- Removable lid of a high-voltage instrument case, 200 mm wide and 275 mm deep. Datum: middle of its front edge; y runs back.
- It lies on the case's side flanges, which have M3 threads at x = ±92, y = 16.5, 137.5 and 258.5 mm, and on the rear panel's top edge.
- A safety switch's plunger presses up at (7.7, 268.4). The lid must hold it down at a repeatable height, nominally 0.65 mm past the switch's click.
- Lid and screw heads together may rise 4.5 mm above the flanges.
- Up to 20 W of heat must leave through it. Air enters through 346 mm² of holes in the floor.
- No opening above high-voltage parts, which begin at y = 92, or above the mains switch, at x = -87 to -73, y = 12 to 42.
- It must be earthed through its fixings.
- Volume: 500 a year.

The case's flanges support both sides, so a flat sheet is enough. With 1.5 mm steel and M3 pan heads of 2.4 mm, the total is 3.9 mm of the 4.5 mm allowed. I turret punch it from DC01 and zinc plate it, which keeps the screw joints conductive. The burr faces inwards.

Six 3.4 mm holes match the flange threads. The plunger needs no feature: it meets plain sheet close to the rear panel's edge, which stops the lid from being pressed down there. Against the plunger's push only the sheet's stiffness holds, between rear screws 184 mm apart: taking 4 N and a strip 40 mm wide, it bows up 0.22 mm, which leaves 0.43 mm of the 0.65 mm past the click.

The vents are 19 slots, 30 x 3 mm, at 7.5 mm pitch. They lie between y = 6 and 36 mm, 56 mm ahead of the first high-voltage part, and end at x = ±69 mm, 4 mm short of the mains switch. Together they open about 1,670 mm², nearly five times the floor's inlet, so the lid doesn't throttle the air.

The model, in FreeCAD:

```python
"""Cover. The origin lies 3 mm ahead of the middle of the lid's front edge, so y here is 3 mm more than in the brief; z = 0 is the underside."""

import FreeCAD as App
import Part
from FreeCAD import Vector

CLEAR = {3: 3.4, 4: 4.5}  # clearance holes
CASE_W = 200
CASE_D = 275
SHEET = 1.5
HOLE_INSET = 8
PANEL_T = 3
FLANGE_X = CASE_W / 2 - HOLE_INSET
CASE_Y, COVER_PITCH = PANEL_T + CASE_D / 2, 121
COVER_SCREWS = [(side * FLANGE_X, CASE_Y + k * COVER_PITCH) for side in (-1, 1) for k in (-1, 0, 1)]
VENT_L, VENT_W, VENT_PITCH = 30, 3, 7.5
COVER_VENTS = [(k * VENT_PITCH, 24) for k in range(-9, 10)]


def vent(x, y):
    r = VENT_W / 2
    top = y + VENT_L / 2 - r
    bottom = y - VENT_L / 2 + r
    outline = Part.Wire([
        Part.LineSegment(Vector(x + r, bottom, 0), Vector(x + r, top, 0)).toShape(),
        Part.Arc(Vector(x + r, top, 0), Vector(x, top + r, 0), Vector(x - r, top, 0)).toShape(),
        Part.LineSegment(Vector(x - r, top, 0), Vector(x - r, bottom, 0)).toShape(),
        Part.Arc(Vector(x - r, bottom, 0), Vector(x, bottom - r, 0), Vector(x + r, bottom, 0)).toShape(),
    ])
    return Part.Face(outline).extrude(Vector(0, 0, SHEET))


cover = Part.makeBox(CASE_W, CASE_D, SHEET, Vector(-CASE_W / 2, CASE_Y - CASE_D / 2, 0))
vents = [vent(x, y) for x, y in COVER_VENTS]
holes = [Part.makeCylinder(CLEAR[3] / 2, SHEET, Vector(x, y, 0)) for x, y in COVER_SCREWS]
cover = cover.cut(vents + holes)

result = cover
Part.show(result)
```
